An infrared receiver inside a robot's bumper looks out for a charging dock through a round hole, 5.5 mm across, in a 2.3 mm ABS wall. Something must close that hole against dust and fingers while letting the beam in from a wide angle. It is fitted from outside, after the bumper is assembled, and must not fall out when the robot bumps a wall. A rubbing band lower on the bumper stands 2 mm proud of the wall's face. The use is indoors, and 9,000 are needed a year.

A clear plug does the whole job. Polycarbonate passes near infrared, takes knocks, and can be solvent-bonded to ABS, so the plug needs no clip or thread in so thin a wall.

Its body is 5.44 mm across, 0.03 mm smaller than the hole all round, which leaves room for the solvent. The body goes 2.1 mm deep and so ends within the wall. A 0.3 mm chamfer at the back starts it into the hole.

The front is domed and stands 1.2 mm proud, to catch light from the side. That is still 0.8 mm behind the rubbing band, so a flat wall meets the band first. The dome ends in a shoulder 6.5 mm across, which overlaps the wall by 0.5 mm all round and sets that height: the plug is pressed in by thumb until the shoulder meets the wall. Without it, a plug 0.06 mm smaller than the hole could be pushed right through into the bumper. The wall leans a little, so the shoulder's underside is drawn 0.12 mm out, where its lower edge touches. The plug is injection moulded in a polished cavity and gated on its back, off centre, which keeps the mark away from the visible face and the middle of the beam.

The part in CadQuery (millimetres):

```python
"""Dock lens."""

import cadquery as cq

WINDOW_D = 5.5
SHOULDER_D, SHOULDER_Z = 6.5, 0.12  # the wall leans, and meets the shoulder's lower edge this far in front of z = 0


def make_dock_lens():
    """A domed plug, solvent-bonded into the cover's window from outside; z = 0 is the cover's face."""
    r = WINDOW_D / 2 - 0.03
    outline = (
        cq.Sketch()
        .polygon([
            (0, -2.1),
            (r - 0.3, -2.1),
            (r, -1.8),
            (r, SHOULDER_Z),
            (SHOULDER_D / 2, SHOULDER_Z),
            (SHOULDER_D / 2, 0.4),
            (1.3, 1.2),
            (0, 1.2),
            (0, -2.1),
        ])
        .vertices(cq.selectors.NearestToPointSelector((1.3, 1.2, 0)))
        .fillet(3)
        .reset()
    )
    return cq.Workplane("XZ").placeSketch(outline).revolve(360, (0, 0, 0), (0, 1, 0))


result = make_dock_lens()
```
